Outboard half of a small loader's left track frame. Datum: x rearward, with the idler axis at x = -2, y outboard from the track's middle, z up from the ground; mm.
- Inner half: meets it at y = 0. Four M3 screws reach 8.5 past that plane at (x, z) 56, 52.5; 66.5, 29.5; 87.5, 30; 154.5, 18.
- Seven 3 mm roller axles, fixed in the inner half, end at y = 14.5: z = 17.6, x = 35, 56, 77, 98, 119, 141, 168.
- Idler yoke: rolled plate 8 thick, 26 wide, sliding along x at z = 41; 4 of recoil from x = 39.
- Its 15 mm spring bears at x = 78, around an M4 screw.
- Motor, 25 diameter, reaches y = 1.5 from x = 101 to 174.
- Sprocket guard: two M2 screws at x = 172, z = 55 and 29, on y = 19.5.
- Idler cover: eight M1.6 screws at x = -7, -1, 5, 11, z = 32 and 50, on y = 23.9.
- Pivot cap: four M1.6 screws on a 13.5 circle round x = 155.5, z = 45.5, on y = 19.5.
- Grease cap: 4 mm spigot, pressed into the top at x = 107, y = 7.5.
- Roller caps: 11 wide along x, 1.5 thick, from z = 13.6 to 23.6, pressed onto the roller axles against y = 12.5.
- Wheels: the track rollers reach y = 9.7 and the idler with its bush 8.3; carrier rollers at x = 70.5 and 133 come down to z = 59.7.
- Room: inside the chain, to y = 27.5.
- Load: up to 336 N rearward from the idler, shared with the inner half.
- Wet soil; 200 a year.

This half has to guide a yoke, back up a spring, steady seven axles and clear a motor, so it is a hollow shell with many inside features. Milling that from solid wastes most of the block, and 200 a year won't pay for a die-casting tool. I investment-cast it in A356, then drill and tap it.

Walls are 2 to 3 mm, but some spots are solid, and the foundry has to feed them: the sill from x = 143 to 167, a bar of 7.5 by 9 mm; the two blocks for the sprocket guard's screws, 6.5 by 10.5 mm, with the scraper on the upper one; and the M3 bosses, 6.5 to 7 mm across. The yoke runs between cast guides 8.7 mm apart, which leaves 0.35 mm on each face for as-cast and as-rolled surfaces. A 3 mm wall at x = 78 takes the spring, with half of the screw's hole in its edge. A cast stop at x = 43 ends the recoil.

The M3 bosses are tapped 9.5 mm deep for the 8.5 mm of screw. Roller holes are 3.1 mm, so this half slips over the fixed axles. Behind x = 143 the face steps in to y = 19.5 for the sprocket guard. Small gussets brace the roller guard under the sill.

The model, in CadQuery:

```python
"""Left outer frame. It is drawn as the right one, with y outboard, and then mirrored: in the result, outboard is -y."""

import math
import cadquery as cq

SIDES = (-1, 1)  # below and above, or before and behind
COARSE = {2: 0.4, 3: 0.5}  # ISO 261 pitches
CLEAR = {4: 4.5}  # screw clearance holes
IDLER_Z = 41
IDLER_TRAVEL = 4
ROLLER_Z = 17.6
ROLLER_X = (35, 56, 77, 98, 119, 141, 168)
FRAME_TOP, FRAME_SILL, FRAME_WALL, GUARD_Y = 58, 24, 2.5, 12.5
OUTER_Y = 24
PANEL_Y = 24.5
RECESS_Y = 19.5
FRAME_BOLTS = ((56, 52.5), (66.5, 29.5), (87.5, 30), (154.5, 18))
IDLER_COVER, COVER_SCREWS = (2, IDLER_Z), [(x, z) for x in (-9, -3, 3, 9) for z in (-9, 9)]
PIVOT_CAP, CAP_PCD, GREASE_CAP = (155.5, 45.5), 13.5, (107, 7.5)
GUARD_SCREWS = ((172, 55), (172, 29))
SPRING_SEAT = 39
SPRING_WALL = 78
YOKE_T, YOKE_Y, YOKE_PLAY = 8, 13, 0.35  # as-rolled plate between as-cast guides


def pad(way, points, a, b):
    """Extrudes a polygon from a up to b along "x" (points in y, z) or "y" (x, z)."""
    plane, start = ("YZ", a) if way == "x" else ("XZ", -b)
    return cq.Workplane(plane).workplane(offset=start).polyline(points).close().extrude(b - a)


def block(x0, x1, y0, y1, z0, z1):
    return cq.Workplane("XY").box(x1 - x0, y1 - y0, abs(z1 - z0), centered=False).translate((x0, y0, min(z0, z1)))


def rounds(points, d, a, b):
    """Cylinders along y, at (x, z) points."""
    return cq.Workplane("XZ").workplane(offset=-max(a, b)).pushPoints(points).circle(d / 2).extrude(abs(b - a))


def tap(body, points, d, face, depth):
    """Blind threads from a face, with the tap drill's run-out below them; depth has a sign."""
    run_out = math.copysign(2 * COARSE[d], depth)
    return body.cut(rounds(points, d, face, face + depth)).cut(
        rounds(points, round(d - COARSE[d], 2), face, face + depth + run_out)
    )


def frame_inside(frame, depth):
    """What both halves of a track frame have: roller guard, yoke guides, spring wall and bolt bosses."""
    guard_in = GUARD_Y - FRAME_WALL
    frame = frame.union(pad("y", [
        (-9, FRAME_SILL + 1), (-2, 10.8), (133, 10.8), (136, 14), (146, 14), (149, 10.8), (178, 10.8),
        (178, FRAME_SILL - 1), (175, FRAME_SILL - 1), (175, FRAME_SILL + 1),
    ], guard_in, GUARD_Y))
    guide, sill_in = YOKE_T / 2 + YOKE_PLAY, FRAME_SILL + FRAME_WALL
    for s in SIDES:
        frame = frame.union(block(-11, SPRING_SEAT + 1, 9, depth, IDLER_Z + s * guide, IDLER_Z + s * (guide + 2.2)))
        frame = frame.union(block(-11, SPRING_SEAT + 1, YOKE_Y + YOKE_PLAY, depth, IDLER_Z + s * 2.8, IDLER_Z + s * guide))
    stop = SPRING_SEAT + IDLER_TRAVEL
    frame = frame.union(block(stop, stop + 2.5, 9, depth, IDLER_Z - guide - 2.2, IDLER_Z + guide + 2.2))  # recoil stop
    frame = frame.union(pad("x", [
        (0, sill_in + 1), (guard_in, sill_in), (depth, sill_in), (depth, FRAME_TOP - 1), (0, FRAME_TOP - 1),
    ], SPRING_WALL, SPRING_WALL + 3))
    frame = frame.cut(
        cq.Workplane("YZ").workplane(offset=SPRING_WALL).center(0, IDLER_Z).circle(CLEAR[4] / 2).extrude(3)
    )
    for x, z in FRAME_BOLTS[:3]:
        half = 3.25 if x < SPRING_WALL else 3.5
        if z > IDLER_Z:
            boss = block(x - half, x + half, 0, depth, z - half, FRAME_TOP - 1).edges("|Y and <Z").fillet(3)
        else:
            boss = block(x - half, x + half, 0, depth, sill_in, z + half).edges("|Y and >Z").fillet(3)
        frame = frame.union(boss)
    return frame.union(rounds(FRAME_BOLTS[3:], 6.5, 0, GUARD_Y))


def idler_guard(frame, face):
    """The hollow cheek beside the idler."""
    cheek = pad("y", [
        (-14, 35), (-9, FRAME_SILL), (30, FRAME_SILL), (30, FRAME_TOP), (-8, FRAME_TOP), (-14, 47),
    ], GUARD_Y - FRAME_WALL, face)
    hollow = pad("y", [
        (-11, 35.5), (-7, FRAME_SILL + 2.5), (31, FRAME_SILL + 2.5), (31, FRAME_TOP - 2.5), (-6.5, FRAME_TOP - 2.5), (-11, 46.5),
    ], 0, face - 3)
    return frame.union(cheek).cut(hollow)


def make_right_outer_frame():
    guard_in, top_in, sill_in = GUARD_Y - FRAME_WALL, FRAME_TOP - FRAME_WALL, FRAME_SILL + FRAME_WALL
    frame = cq.Workplane("XY")
    for x0, x1, face, top, r in (
        (30, 42, OUTER_Y - 1, FRAME_TOP - 0.5, 11),
        (42, 143, OUTER_Y, FRAME_TOP, 14),
        (143, 175, RECESS_Y, FRAME_TOP, 3),
    ):
        section = pad("x", [
            (0, FRAME_SILL + 3), (guard_in, FRAME_SILL + 3), (guard_in, FRAME_SILL), (face, FRAME_SILL), (face, top), (0, top),
        ], x0, x1)
        frame = frame.union(section.edges("|X and >Y and >Z").fillet(r))
    frame = frame.union(block(143, 167, guard_in, OUTER_Y, FRAME_SILL, 33).edges("|X and >Y and >Z").fillet(2))
    frame = frame.union(pad("y", [(164, 57), (171, 65), (176, 61), (175, 57)], 9, RECESS_Y))  # scraper
    frame = idler_guard(frame, PANEL_Y)
    frame = frame.union(block(-8, 167, OUTER_Y - 2, PANEL_Y + 0.7, FRAME_SILL, FRAME_SILL + 3))  # sill
    frame = frame.cut(block(30, 140.5, 0, 21, sill_in, top_in).edges("|X and >Y and >Z").fillet(11.5))
    frame = frame.cut(block(140.5, 168.5, 0, RECESS_Y - 3, sill_in, top_in))
    frame = frame.cut(block(168.5, 175, 0, 9, sill_in, top_in))
    frame = frame.cut(block(168.5, 175, 9, RECESS_Y - 3, 33, 51))
    frame = frame_inside(frame, 21.8)
    frame = frame.cut(
        cq.Workplane("YZ")
        .workplane(offset=42)
        .moveTo(OUTER_Y, 40)
        .lineTo(OUTER_Y, FRAME_TOP - 14)
        .tangentArcPoint((-14, 14))
        .lineTo(0, FRAME_TOP)
        .lineTo(0, 62)
        .lineTo(30, 62)
        .lineTo(30, 40)
        .close()
        .extrude(143 - 42)
    )
    for x in (0, 14, *[r + side * 7.5 for r in ROLLER_X[:5] for side in SIDES], ROLLER_X[5] - 7.5):
        frame = frame.union(pad("x", [(GUARD_Y, 12), (21, FRAME_SILL), (GUARD_Y, FRAME_SILL)], x - 0.8, x + 0.8))  # gussets
    for x in (-4, 7, 19, *[r + 10.5 for r in ROLLER_X[:5]]):
        frame = frame.union(block(x - 0.9, x + 0.9, GUARD_Y, 19, FRAME_SILL - 1.2, FRAME_SILL))  # dummy bolt heads
    frame = frame.union(pad("y", [
        (148, 10.8), (178, 10.8), (178, FRAME_SILL - 1), (175, FRAME_SILL - 1), (175, 13), (161, 13), (161, FRAME_SILL), (148, FRAME_SILL),
    ], GUARD_Y, GUARD_Y + 2))
    frame = frame.cut(block(-20, 27.5, PANEL_Y - 0.6, PANEL_Y, 20, 55).edges("|Y").fillet(3))
    frame = frame.union(block(-8, 27.5, OUTER_Y - 2, PANEL_Y, FRAME_SILL, FRAME_SILL + 3))
    frame = frame.cut(block(22, 23, GUARD_Y - 0.6, GUARD_Y, 10, FRAME_SILL))  # dummy seam in the roller guard
    frame = frame.cut(rounds([(21.5, IDLER_Z)], 3.5, 20, PANEL_Y))
    frame = frame.cut(rounds([(x, ROLLER_Z) for x in ROLLER_X], 3.1, guard_in, GUARD_Y))
    frame = frame.cut(rounds([(IDLER_COVER[0] + x, IDLER_COVER[1] + z) for x, z in COVER_SCREWS], 1.6, 21, PANEL_Y))
    frame = frame.cut(
        cq.Workplane("XZ", origin=(PIVOT_CAP[0], RECESS_Y, PIVOT_CAP[1]))
        .polarArray(CAP_PCD / 2, 45, 360, 4)
        .circle(1.6 / 2)
        .extrude(3)
    )
    frame = tap(frame, GUARD_SCREWS, 2, RECESS_Y, -4)
    frame = tap(frame, FRAME_BOLTS, 3, 0, 9.5)
    return frame.cut(
        cq.Workplane("XY").workplane(offset=top_in - 1).center(*GREASE_CAP).circle(4 / 2).extrude(FRAME_WALL + 1)
    )


part = make_right_outer_frame()

result = part.mirror("XZ")
```
